Behind a scrubbing robot a curved squeegee trails like a caster, and this arm links it to the carriage above. If the squeegee catches on something while the robot drives forward, it must come free without damage.

Datum: centre line, mid-body (y to the rear) and floor, in mm.
- Pivot: upright 10 mm shoulder screw at (0, 232).
- Stop: a second fixed 10 mm post at (60, 232). The swing is 5° each way.
- The carriage's underside is at z 76, with a slide washer 30 across and 3.8 thick below it.
- Squeegee: top face z 68; M6 hand knobs at x ±89.2, y 269, each bearing on a 14 mm collar.
- Suction pipe: 22 across, rising at (0, 276).

The squeegee presses on the floor with about 45 N, on average 22 behind the pivot. It lives in dirty water and detergent. Annual quantity: 2,000.

Between the squeegee and the washer there is 4.2 mm, so the arm is a flat 4 mm plate. It is always wet, so I use stainless steel 304, laser-cut and tumbled, which needs no coating to chip under the knobs.

The pivot hole is reamed to 10.1 mm for a close fit on the shoulder screw. Round the second post goes a curved slot, 10.4 mm wide on a 60 mm radius, whose ends stop the swing at 5°.

The knobs sit in 6.6 mm slots that open to the rear. A snag pulls the squeegee backward, so it slides off the arm together with its knobs. Only their grip holds it, and the force at which it lets go has to be tested.

The rear edge has a notch in the middle, 32 mm wide at its root, which clears the suction pipe. The 45 N gives only 45 × 0.022 = 1 N·m, but the floor's drag pulls 70 mm below the plate and adds to it. Even with drag as large as the load, that makes 45 × (0.022 + 0.07) = 4.1 N·m. The 20 mm of plate that the washer covers beside the pivot hole would bear this alone, at 4,140 / (20 × 4² / 6) = 78 MPa against a yield strength of about 210. A snag pulls on the same lever, so the test of the knobs' grip must also show that the plate stays straight.

The part in CadQuery (millimetres):

```python
"""Squeegee arm."""

import math
import cadquery as cq

SIDES = (1, -1)
SQUEEGEE_SWING = 5
BAR_R = 570
BAR_Y = 276
BAR_Z = (28, 68)
BAR_CENTRE = (0, BAR_Y - BAR_R)
KNOB_ANGLE = 9
SWING_Y, SWING_HOLE, SWING_STOP_X, ARM_T = 232, 10.1, 60, 4
SLOT_W = 10.4


def mirrored(half):
    """The whole polygon from its +x half, which runs from front to rear."""
    return [*half, *((-c[0], *c[1:]) for c in reversed(half) if c[0])]


def polar(radius, degrees, about=(0, 0)):
    return about[0] + radius * math.cos(math.radians(degrees)), about[1] + radius * math.sin(math.radians(degrees))


z0, (x, y) = BAR_Z[1], polar(BAR_R, 90 - KNOB_ANGLE, BAR_CENTRE)
corners = mirrored([(78, SWING_Y - 16, 12), (x + 18, y - 6, 12), (x + 18, y + 12, 8), (22, BAR_Y + 14, 5), (16, BAR_Y - 16, 14)])

arm = cq.Workplane("XY", origin=(0, 0, z0)).polyline([c[:2] for c in corners]).close().extrude(ARM_T)
for cx, cy, radius in corners:
    arm = arm.edges(cq.selectors.NearestToPointSelector((cx, cy, z0 + ARM_T / 2))).fillet(radius)

swing_hole = cq.Workplane("XY", origin=(0, SWING_Y, z0)).circle(SWING_HOLE / 2).extrude(ARM_T)

# open to the rear, so that a snagged squeegee slides off together with its knobs
knob_slots = (
    cq.Workplane("XY", origin=(0, 0, z0))
    .pushPoints([(s * x, y + (20 - 3.3) / 2) for s in SIDES])
    .slot2D(20 + 3.3, 2 * 3.3, 90)
    .extrude(ARM_T)
)

# its ends stop the swing
inner, outer = SWING_STOP_X - SLOT_W / 2, SWING_STOP_X + SLOT_W / 2
swing_slot = (
    cq.Workplane("XY", origin=(0, SWING_Y, z0))
    .moveTo(*polar(outer, -SQUEEGEE_SWING))
    .threePointArc((outer, 0), polar(outer, SQUEEGEE_SWING))
    .threePointArc(
        polar(SLOT_W / 2, SQUEEGEE_SWING + 90, polar(SWING_STOP_X, SQUEEGEE_SWING)),
        polar(inner, SQUEEGEE_SWING),
    )
    .threePointArc((inner, 0), polar(inner, -SQUEEGEE_SWING))
    .threePointArc(
        polar(SLOT_W / 2, -SQUEEGEE_SWING - 90, polar(SWING_STOP_X, -SQUEEGEE_SWING)),
        polar(outer, -SQUEEGEE_SWING),
    )
    .close()
    .extrude(ARM_T)
)

result = arm.cut(swing_hole).cut(knob_slots).cut(swing_slot)
```
